Each motor has two of these, 200,000 a year: a conductor that also presses a carbon brush on the commutator with about 1.2 N when new, and still presses after 2 mm of wear. Looking along the motor's axis, the terminal's inner face stands 16.1 mm to the right of the centre and takes a 1.5 mm rivet level with it. The brush stands straight above the centre, its back 10.5 mm up, with a tenon of 2.58 mm across by 3.08 mm along the axis. During assembly a 2 mm pin, 4.3 mm left of the centre and 10 mm up, must hold the brush clear. Current is up to 1 A, and the can is 38 mm inside.

One strip of phosphor bronze serves as both spring and conductor. It is 0.25 mm thick and 6 mm wide, blanked and then bent on a multi-slide.

From its heel on the terminal the arm rises, turns through two bends of 1 mm inside radius and, once lifted onto a new brush, runs level across its back. This long path makes it soft, roughly 0.4 N/mm, so 2 mm of wear still leaves about a third of the 1.2 N. Bending stress at the terminal is 1.2 × 16 / (6 × 0.25² / 6) = 307 MPa, which hard phosphor bronze bears.

The model shows the arm's free shape, with 49° at the lower bend and 56° at the upper. Two bends of 45° would give the shape it has on a new brush, and it would only touch the brush, with 0 N instead of 1.2 N. The further 4° and 11° put the window 8.0 × (cos 45° − cos 49°) + 10.4 × sin 15° = 3.1 mm lower when free, and lifting it onto a new brush gives 3.1 × 0.4 = 1.2 N. That load also turns the arm's end back by about 15°, so the brush stands straight. With 11° at the lower bend alone the force would be the same, but the assembly pin would tip the brush by about 6° and leave one corner in the commutator's way.

A 1.6 mm hole takes the rivet. The brush's tenon presses into a window of 2.5 by 3 mm, 0.08 mm tight each way, so it needs no solder. The window lies at the point of load, where the bending moment is nil. Beyond it a toe reaches 5.5 mm past the centre, over the assembly pin.

The model, in build123d:

```python
"""Brush arm. A leaf spring about the motor's axis; z = 0 is the middle of its width. Drawn in its free shape, not as it sits on a new brush"""

import math
from build123d import *

COMMUTATOR_D = 12
TAB_T = 0.8
TAB_OFFSET = 16.5
BRUSH_H = 4.5
TENON_W = 2.5
TENON_L = 3
ARM_T = 0.25
ARM_W = 6
ARM_RADIUS = 1
ARM_BEND = 45  # on a new brush
ARM_FREE = (4, 11)  # degrees more at the lower and the upper bend when free, for 1.2 N on a new brush and 2 mm of wear
ARM_HEEL = 3
ARM_KNEE = 5
ARM_TOE = 5.5
RIVET_HOLE = 1.6


def tan(degrees):
    return math.tan(math.radians(degrees))


def onward(start, length, turn):
    """The end of a straight piece of the arm that leans that many degrees from upright, toward the brush."""
    return start[0] - length * math.sin(math.radians(turn)), start[1] + length * math.cos(math.radians(turn))


ARM_X, ARM_Y = TAB_OFFSET - (TAB_T + ARM_T) / 2, COMMUTATOR_D / 2 + BRUSH_H + ARM_T / 2
KNEE, TILT = (ARM_X, ARM_KNEE), sum(ARM_FREE)
LEVEL_L = ARM_X - (ARM_Y - ARM_KNEE) * tan(ARM_BEND)  # from the upper bend to the window; level on a new brush
ELBOW = onward(KNEE, (ARM_Y - ARM_KNEE) / math.cos(math.radians(ARM_BEND)), ARM_BEND + ARM_FREE[0])
WINDOW = onward(ELBOW, LEVEL_L, 90 + TILT)
ARM_LINE = [(ARM_X, -ARM_HEEL), KNEE, ELBOW, onward(ELBOW, LEVEL_L + ARM_TOE, 90 + TILT)]

with BuildPart() as arm:
    with BuildLine():
        FilletPolyline(*ARM_LINE, radius=ARM_RADIUS + ARM_T / 2)
    with BuildSketch(Plane.XZ.offset(ARM_HEEL)):
        with Locations((ARM_X, 0)):
            Rectangle(ARM_T, ARM_W)
    sweep()
    with Locations(Plane.YZ.offset(TAB_OFFSET)):
        Hole(RIVET_HOLE / 2, 2 * TAB_T)
    with Locations(Location((*WINDOW, 0), (0, 0, TILT))):
        Box(TENON_W, 2 * ARM_T, TENON_L, mode=Mode.SUBTRACT)

result = arm.part
```
